An installer takes this cover off to wire a heating pump, then refits it over the live terminals. The box beneath may face up or sideways, and water may drip on it.

Heights are from the box's rim, outward positive; x and y are in the rim's plane. Sizes in mm.

- Rim: x ±37, y -47 to 64, wall 2 thick. Corner radii are 5 at the two screws and 3 at the others.
- Screws: 2.9 × 9.5, head 5.6 across, into bosses level with the rim at (-32.5, -41.5) and (32.5, 59.5). Holes there are 9 deep.
- Conduit hub: 25 across, axis along y at x = -18.5, height -8, from y = -47.8 to -30.8, crossing the rim at y = -47.
- Capacitor: 24 across, 57 long, lying along x about (0, 49.7), top at 0.2. It is only taped down and must not leave its trough if the tape fails.
- Wires rise from a deck at -6 and need 18 to bend.
- Nothing above 29.
- Warm air from a 110 °C motor; must resist flame.
- Quantity: 100,000 yearly.

Wire room sets the height. With the lid 16 mm high and 2 mm thick, the ceiling is 14 mm above the rim and 20 mm above the terminal deck.

At that height the 9.5 mm screws would not reach the box, so each sits in a corner well with a 2 mm floor. That leaves 7.5 mm of screw in the boss, short of the 9 mm hole's end.

The wall stands on the box's rim. Outside it, a lip 1.4 mm thick hangs 2.5 mm down with 0.25 mm of play. The lip locates the lid and sheds drips past the joint. The conduit hub stands 4.5 mm above the rim, so a round notch clears it by 0.7 mm. The notch also cuts the lip away for 24 mm, and with the box sideways and the hub on top, drips could run through an open gap there, even one of 0.2 mm, towards the live terminals. The box's designer is therefore asked for a strip of flame-retardant closed-cell EPDM foam, 1.5 mm thick, 4 mm wide and 24 mm long, glued over the hub from its outer end, with the strip's ends pressed against the rim. The lid's wall squeezes the foam to 0.7 mm, about half its thickness, so that it fills the gap.

Two ribs reach down from the ceiling to 0.5 mm above the capacitor. They do not press on it, but they keep it in its trough if the tape lets go.

PA6-GF30 V0 gives insulation, heat resistance and flame resistance. It is injection moulded, with 1° draft on the walls.

The part in build123d (millimetres):

```python
"""Lid."""

from math import copysign
from build123d import *

BOX_L = 74
BOX_NEAR = -47
BOX_FAR = 64
BOX_H = 19
BOX_WALL = 2
BOX_ROUND = 1
CAP_D, CAP_L, CAP_AT = 24, 57, (-28.5, 49.7, 7.2)
HUB_X, HUB_Z, CONDUIT_HUB_D, HUB_L, HUB_PROUD = -18.5, 11, 25, 17, 0.8
LID_SCREWS, LID_H = [(-32.5, -41.5), (32.5, 59.5)], 16
LIP_H, LIP_T, LIP_PLAY, KEEPER_GAP = 2.5, 1.4, 0.25, 0.5
BASE = (Align.CENTER, Align.CENTER, Align.MIN)


def outline(points):
    """A polygon; a third number rounds that corner."""
    with BuildSketch() as sketch:
        Polygon(*[p[:2] for p in points], align=None)
        for x, y, radius in (p for p in points if len(p) == 3):
            fillet(sketch.vertices().sort_by_distance((x, y, 0))[0], radius)
    return sketch.sketch


def box_plan(inset):
    """The rim of the terminal box and of its lid."""
    x, near, far, tight = BOX_L / 2 - inset, BOX_NEAR + inset, BOX_FAR - inset, max(3 - inset, BOX_ROUND + 0.6)
    return outline([(-x, near, 5 - inset), (x, near, tight), (x, far, 5 - inset), (-x, far, tight)])


HUB_PLANE = Plane((HUB_X, BOX_NEAR - HUB_PROUD, HUB_Z), x_dir=(1, 0, 0), z_dir=(0, 1, 0))


def lid_shell(inset):
    """The lid with a well at each screw: its outside, or with the wall as inset the room in it."""
    with BuildPart() as shell:
        with BuildSketch():
            add(box_plan(inset))
        extrude(amount=LID_H - inset, taper=1)
        with BuildSketch(Plane.XY.offset(BOX_WALL - inset)):
            for x, y in LID_SCREWS:
                with Locations((x + copysign(6, x), y + copysign(6, y))):
                    RectangleRounded(18.6 + 2 * inset, 18.6 + 2 * inset, 3.3 + inset)
        extrude(amount=LID_H, taper=-1, mode=Mode.SUBTRACT)
        fillet(shell.edges().group_by(Axis.Z)[-1], 2.5 - inset)
    return shell.part


def lid_notch():
    """Room for the top of the conduit hub and the foam strip that seals it, 1.5 thick before it is squeezed."""
    with BuildPart() as notch:
        with Locations(Pos(0, -LIP_T, -BOX_H) * HUB_PLANE.location):
            Cylinder(CONDUIT_HUB_D / 2 + 0.7, HUB_L + LIP_T + 0.5, align=BASE)
    return notch.part


with BuildPart() as lid:
    add(lid_shell(0))
    with BuildSketch(Plane.XY.offset(-LIP_H)):  # a lip round the box's rim locates it and sheds drips
        add(box_plan(-LIP_PLAY - LIP_T))
    extrude(amount=LIP_H + BOX_WALL, taper=1)
    with BuildSketch():
        add(box_plan(-LIP_PLAY))
    extrude(amount=-LIP_H, taper=-1, mode=Mode.SUBTRACT)
    add(lid_shell(BOX_WALL), mode=Mode.SUBTRACT)
    with BuildSketch(Plane.XY.offset(LID_H - BOX_WALL)):  # ribs that keep the capacitor in its trough
        with Locations((0, CAP_AT[1])), GridLocations(CAP_L / 2, 1, 2, 1):
            Rectangle(1.4, 14)
    extrude(amount=CAP_AT[2] + CAP_D / 2 + KEEPER_GAP - BOX_H - LID_H + BOX_WALL, taper=0.7)
    add(lid_notch(), mode=Mode.SUBTRACT)
    with Locations(*LID_SCREWS):
        Cylinder(1.6, BOX_WALL, align=BASE, mode=Mode.SUBTRACT)

result = lid.part
```
